Landing legs for an 8.8 kg camera drone: each leg is a pair of equal plates, 30 mm apart, on a level 25 mm tube. Design that plate. We need 240 a year.

Take as datum the tube's axis midway between two collars, with x outward along the tube. The collars sit at x = ±19, and each has M3 screws 16 mm above and below the tube's axis. The ground is 303 mm below the axis. The foot should meet it about 110 mm outboard, which gives a steady stance and leaves the space inside to a moving camera.

The hardest landing puts 91 N straight up on one leg. The aircraft lands on firm ground in dry weather. Mass counts, and the legs are in plain sight.

The foot stands well outboard of the collars, so the leg bends as well as carrying weight. I rout it from 2 mm 7075 as a lattice: 48 mm wide at the top, just under 20 mm at the toes, with 5 mm rails along both edges.

One plate takes 45 N. In the open bay between 161 and 218 mm down, the rails carry this as push and pull, about 10 MPa, and bend between cross bars, about 38 MPa. Together that is near 50 MPa, low for this alloy.

Higher up, where the moment grows, diagonal bars brace the rails. Holes for two M3 spacers, 156 and 291 mm down, tie the pair together so that neither thin plate can bow alone. The foot ends in two toes with a round notch between them. Both edges swell by 1.5 mm between 96 and 120 mm down.

CAD program (build123d, mm):

```python
"""Leg plate."""

import math
from build123d import *

PLATE = 2
M3_HOLE = 3.4
INSIDE_R = 2  # least inside corner of a routed plate
CLAMP_PITCH = 32
CLAMP_REACH = 20  # half the width of a plate that covers a clamp
LEG_Z = 303
LEG_CLAMPS = [(-19, 0, 0), (19, 0, 0)]
LEG_TOP_W, LEG_RAIL, LEG_OUTER, LEG_INNER = 48, 5, (42, 21), (32, 25.5)  # each edge: depth of its knee, splay
LEG_BAYS, LEG_SPACERS, LEG_ANKLE = ((161, 218), (228, 281)), (156, 291), 296


def polar(r, angle, aside=0):
    c, s = math.cos(math.radians(angle)), math.sin(math.radians(angle))
    return (r * c - aside * s, r * s + aside * c)


def clamp_holes(clamps):
    return [(x + dx, y + dy) for x, y, a in clamps for dx, dy in (polar(0, a, CLAMP_PITCH / 2), polar(0, a, -CLAMP_PITCH / 2))]


def outline(*corners):
    """A polygon whose corners (x, y, radius) are rounded."""
    with BuildSketch() as shape:
        area = sum(a[0] * b[1] - a[1] * b[0] for a, b in zip(corners, corners[1:] + corners[:1]))
        Polygon(*[c[:2] for c in (corners if area > 0 else corners[::-1])], align=None)
        for x, y, radius in corners:
            if radius:
                fillet(shape.vertices().sort_by_distance((x, y, 0))[0], radius)
    return shape.sketch


def leg_edge(depth, side, inset=0):
    """The point of a leg's outer (1) or inner (-1) edge at that depth under the tube."""
    knee, splay = LEG_OUTER if side > 0 else LEG_INNER
    return (side * (LEG_TOP_W / 2 - inset) + max(depth - knee, 0) * math.tan(math.radians(splay)), -depth)


def leg_middle(depth):
    return ((leg_edge(depth, 1)[0] + leg_edge(depth, -1)[0]) / 2, -depth)


def flank(side):
    swell = [(*leg_edge(depth, side, inset), 6) for depth, inset in ((88, 0), (96, -1.5), (120, -1.5), (126, 0))]
    x = leg_edge(LEG_ANKLE, side)[0]
    return [(side * 7, CLAMP_REACH - 3, 12), (side * 16, CLAMP_REACH + 1, 4), (side * LEG_TOP_W / 2, CLAMP_REACH + 1, 4),
            (*leg_edge((LEG_OUTER if side > 0 else LEG_INNER)[0], side), 25), *swell, (x, -LEG_ANKLE, 6), (x, -LEG_Z, 3)]

rail = lambda depth, side: (*leg_edge(depth, side, LEG_RAIL), INSIDE_R)
windows = [outline((8, -23, INSIDE_R), rail(23, -1), rail(LEG_INNER[0], -1), rail(50, -1), rail(50, 1)),
           outline((*leg_edge(56, -1, 2 * LEG_RAIL), INSIDE_R), rail(56, 1), rail(95, 1)),
           outline(rail(66, -1), rail(108, 1), rail(151, 1), rail(151, -1)),
           *[outline(rail(a, -1), rail(a, 1), rail(b, 1), rail(b, -1)) for a, b in LEG_BAYS]]
with BuildPart() as plate:
    with BuildSketch():
        add(outline(*flank(1), *flank(-1)[::-1]))
        add(windows, mode=Mode.SUBTRACT)
        with Locations((leg_middle(LEG_ANKLE)[0], -LEG_Z - 1)):
            Circle(3.5, mode=Mode.SUBTRACT)  # between the two toes
        with Locations(*clamp_holes(LEG_CLAMPS), *[leg_middle(depth) for depth in LEG_SPACERS]):
            Circle(M3_HOLE / 2, mode=Mode.SUBTRACT)
    extrude(amount=PLATE)

result = plate.part
```
